This bracket carries a limb on both ends of a servo joint. Datum: the joint's axis.

Two 20 mm discs turn on the axis, their outer faces 51.3 mm apart. Each has four M2.5 threads on a 14 mm circle, and a screw head up to 7 mm wide in the middle that is already fitted when the bracket goes on. Between the discs sits the servo case, whose rounded nose corners sweep a 13.6 mm radius. Its flat lead, 1.3 mm thick, comes out of the nose and bends round it at a 4 mm radius.

The next bracket bolts on beyond the nose, square to the limb, with M3 on a 14 mm circle at 45°, or on a 30 x 10 mm rectangle with the long side parallel to the axis. At the shoulder another servo's 20 mm disc takes that bracket's place, with M2.5 screws on the same 14 mm circle and a 5.6 mm screw head in the middle.

One disc drives: 0.6 N m lasting, 1.27 N m at stall. The robot's 16 N may come on top. Quantity: 14,000 a year.

At 14,000 a year a progressive die pays, so the fork is a plain 20 mm strip of 1.5 mm 5052-H32, pierced, bent twice a side and parted.

The centre screws are already in place, so each cheek ends in an open 8 mm notch and slides over them. That leaves three of the disc's four threads in reach, and at stall the worst-loaded screw takes about 72 N.

The web's outer face is 22 mm from the axis. Inside it, 6.9 mm remain beyond the sweep of the case's corners, and the lead passes there. The corners are bevelled by 6 mm.

One die serves every joint. It always pierces the 14 mm circle; a punch that it can switch off adds the four outer holes, only to the forks that bolt on the 30 x 10 mm rectangle. On the others these holes would cost too much strength: twisted at stall, the 13.6 mm of width left at them would see about 125 MPa, about 14% above the sheet's 110 MPa or so in shear. The full 20 mm see about 85 MPa, and 40 MPa under the lasting torque. Where the outer holes are used, the next bracket's web backs them. The two kinds are bagged apart, since a fork with outer holes also fits the other joints and would yield there at stall. Stalls need a test.

CAD program (build123d, mm):

```python
"""Fork. About the joint's axis, the web toward +x. The notches slide over the discs' centre screws."""

import math
from build123d import *

T, BEND_R = 1.5, 1.5
SETBACK = T + BEND_R  # of a square bend, from its outer face
M3_HOLE = 3.2
DISC_HOLE = 2.7
SHAFT_HOLE = 8
CIRCLE_R = 7
DRIVE_Z, IDLER_Z = 26.5, -24.8  # the discs' outer faces, from the servo case's middle; the fork's z = 0 lies midway between them
BRACKET_W = 20
FORK_HALF = (DRIVE_Z - IDLER_Z) / 2 + T
FORK_REACH, FORK_BEVEL, FORK_TIP, FORK_TIP_R = 22, 6, 4, 1.5
WEB_BOLTS = [(CIRCLE_R * math.cos(math.radians(a)), CIRCLE_R * math.sin(math.radians(a))) for a in (45, 135, 225, 315)]
WIDE_BOLTS = [(15 * i, 5 * j) for i in (1, -1) for j in (1, -1)]
WIDE_PUNCH = False  # True only for the forks that bolt on the 30 x 10 mm rectangle; the others need the web's full width


def outline(*corners):
    """A face through corners (x, y) or (x, y, radius)."""
    with BuildSketch() as sketch:
        with BuildLine():
            FilletPolyline([c[:2] for c in corners], radius=[c[2] if len(c) > 2 else 0 for c in corners], close=True)
        make_face()
    return sketch.sketch


def setback(angle):
    """From the outer faces' corner to the start of a bend."""
    return SETBACK * math.tan(math.radians(angle / 2))


def fold(plane, edge, y0, y1, angle, start=0):
    """The bend that leaves a panel at x = edge, and the plane of the next panel, which begins at x = start."""
    lift = SETBACK if angle > 0 else -BEND_R
    root = Face(Wire.make_polygon([plane.from_local_coords((edge, y, z)) for y, z in ((y0, 0), (y1, 0), (y1, T), (y0, T))]))
    hinge = Axis(plane.from_local_coords((edge, 0, lift)), plane.y_dir * -math.copysign(1, angle))
    return Solid.revolve(root, abs(angle), hinge), Plane(plane.location * Pos(edge, 0, lift) * Rot(0, -angle, 0) * Pos(-start, 0, -lift))


half, knee = BRACKET_W / 2, setback(45)
web = Plane((FORK_REACH, 0, 0), (0, 0, 1), (-1, 0, 0))
web_end, bevel_l, cheek_start = FORK_HALF - FORK_BEVEL - knee, FORK_BEVEL * math.sqrt(2) - 2 * knee, FORK_BEVEL + knee - FORK_REACH
first, bevel = fold(web, web_end, -half, half, 45)
second, cheek = fold(bevel, bevel_l, -half, half, 45, cheek_start)
with BuildPart() as fork:
    with BuildSketch(web):
        Rectangle(2 * web_end, BRACKET_W)
        Circle(SHAFT_HOLE / 2, mode=Mode.SUBTRACT)
        with Locations(*WEB_BOLTS, *(WIDE_BOLTS if WIDE_PUNCH else [])):
            Circle(M3_HOLE / 2, mode=Mode.SUBTRACT)
    with BuildSketch(bevel):
        Rectangle(bevel_l, BRACKET_W, align=(Align.MIN, Align.CENTER))
    with BuildSketch(cheek):
        notch = SHAFT_HOLE / 2
        add(outline((cheek_start, -half), (FORK_TIP, -half, FORK_TIP_R), (FORK_TIP, -notch, FORK_TIP_R), (0, -notch),
                    (0, notch), (FORK_TIP, notch, FORK_TIP_R), (FORK_TIP, half, FORK_TIP_R), (cheek_start, half)))
        Circle(notch, mode=Mode.SUBTRACT)
        with PolarLocations(CIRCLE_R, 5, 90, 180, endpoint=True):
            Circle(DISC_HOLE / 2, mode=Mode.SUBTRACT)
    extrude(amount=T)
    add([first, second])
    mirror(about=Plane.XY)

result = fork.part
```
